- Job: line up a robot's hip piece with the hub of the drive that turns it, while the screws go in. The clamped screws carry the torque afterwards.
- Datum: the hip piece's face toward the hub. On the 10 mm pieces a friction shim, 0.15 mm thick with a 12.2 mm hole, lies between this face and the hub.
- On one side, a 12 mm H7 through hole in aluminium. Two of the pieces are 10 mm thick and two are 18 mm; one design should serve both.
- On the other side, a blind 12 mm socket in the hub, 4 mm deep from the datum.
- It must stay in the hip piece whenever the joint is taken apart, and let go of the hub by hand.
- Nothing may stand out at the back of the 10 mm piece, or hold the two faces apart.
- Wet snow can reach it. Four a year.

One end has to stay put and the other has to slide, so the pin has two diameters, both turned in one chucking to keep them on one axis.

The holding end is 12.04 mm across, a press fit in the H7 hole. The tip is 11.96 mm and slides into the hub. The step between them lies just inside the datum face, so the tight part can't catch in the socket.

The pin reaches 9.5 mm into the hip piece, 0.5 mm short of the back of the thinner one. It stands out by 3.5 mm, 0.5 mm short of the socket's floor, so the faces always close first. Both ends have 0.5 mm chamfers for starting.

Stainless steel 303 turns easily and doesn't rust. In wet snow, though, it makes the aluminium round it corrode, and the oxide could seize the tip in the hub. So the tip gets a thin coat of waterproof grease before the joint is closed. None may reach the clamped faces, whose friction carries the torque.

The model, in FreeCAD:

```python
"""Centring pin."""

import FreeCAD as App
import Part
from FreeCAD import Vector

PLAY = 0.04  # comes off a pilot or pin that slides into its bore
LEAD = 0.5  # lead-in chamfer
HUB_SOCKET = 4
PIN_D = 12
CHEEK_T = 10


def section(points):
    """Half the section of a round piece, as a face from (radius, z) points."""
    corners = [Vector(r, 0, z) for r, z in points]
    return Part.Face(Part.makePolygon(corners + corners[:1]))


tight, free = (PIN_D + 0.04) / 2, (PIN_D - PLAY) / 2
bottom, top = -CHEEK_T + 0.5, HUB_SOCKET - 0.5
profile = section([
    (0, bottom),
    (tight - LEAD, bottom),
    (tight, bottom + LEAD),
    (tight, -0.5),
    (free, -0.4),
    (free, top - LEAD),
    (free - LEAD, top),
    (0, top),
])

result = profile.revolve(Vector(0, 0, 0), Vector(0, 0, 1), 360)
Part.show(result)
```
